Behind the crossbeam of an irrigation machine run two water pipes of 25 mm, 185 and 265 mm back from the beam's centre line. Two arms carry them from above: one holds both pipes, the other only the rear one. Each pipe is hung by an M6 U-bolt with legs 31 mm apart. The arm is bolted up under the beam's top flange by two M6 bolts, 15 mm in front of the centre line and 24 mm behind it. The web's inner face is 35.5 mm in front, and the flange ends 38 mm behind. The pipes' tops must hang 20 mm below the flange. Allow for someone leaning on the rear pipe with 100 N. It's a wet place, and the order is for 400 arms a year.

The 20 mm between flange and pipes is the arm's height, so a 20 x 20 mm tube fills it and both bear flat on it. I take 1.5 mm stainless.

The worst section is at the rear bolt, where 100 N x 241 mm makes 24 N m. With both bolt holes taken out there, the stress is about 70 MPa.

The tube is 328 mm long. It starts 7.5 mm behind the web, clear of the bend, and ends 19.5 mm beyond the last U-bolt leg. The two beam bolts are tightened hard, so their holes are opened to 10.5 mm in the lower wall for spacer sleeves. The U-bolts only hold plastic pipe and are nipped up lightly, so plain 6.6 mm holes do. Both arms get all four of those holes, whichever pipes pass under them.

The part in OpenSCAD (millimetres):

```openscad
// Pipe arm. z runs back from the beam's centre line and x points up, so the lower wall is on -x.

$fn = 96;

CLEAR = 6.6;  // M6
SLEEVE = 10;  // M6
SLEEVE_PLAY = 0.5;
U_ROD = 6;
CRADLE_Y = 185;  // from the beam's centre line back to the nearer water pipe
PVC_D = 25;
NIPPLE_L = 52;
ELBOW_SEAT = 14;
ARM = 20;
ARM_WALL = 1.5;
ARM_R = 3;
ARM_FROM = -28;
ARM_L = 328;
ARM_BOLTS = [-15, 24];
LINE_STEP = NIPPLE_L + 2 * ELBOW_SEAT;
MID_Y = CRADLE_Y;
BACK_Y = MID_Y + LINE_STEP;
SMALL_U = PVC_D + U_ROD;
ARM_HOLES = [for (y = [MID_Y, BACK_Y], side = [-1, 1]) y + side * SMALL_U / 2];
eps = 0.01;

// Holes of that length along x, centred on the points.
module drill(d, points, length) {
    for (p = points)
        translate(p)
            rotate([0, 90, 0])
                cylinder(d = d, h = length, center = true);
}

// A rectangle with round corners, extruded along z.
module pad(w, h, r, z0, z1) {
    translate([0, 0, z0])
        linear_extrude(z1 - z0)
            offset(r = r)
                square([w - 2 * r, h - 2 * r], center = true);
}

module square_tube(size, wall, r, z0, z1) {
    difference() {
        pad(size, size, r, z0, z1);
        pad(size - 2 * wall, size - 2 * wall, r - wall, z0 - eps, z1 + eps);
    }
}

// Bolt holes across a tube on the z axis; on the -x side they are opened out for a sleeve.
module sleeved_holes(size, heights) {
    drill(CLEAR, [for (z = heights) [0, 0, z]], 2 * size);
    drill(SLEEVE + SLEEVE_PLAY, [for (z = heights) [-size / 2, 0, z]], size);
}

difference() {
    square_tube(ARM, ARM_WALL, ARM_R, ARM_FROM, ARM_FROM + ARM_L);
    sleeved_holes(ARM, ARM_BOLTS);
    drill(CLEAR, [for (y = ARM_HOLES) [0, 0, y]], 2 * ARM);
}
```
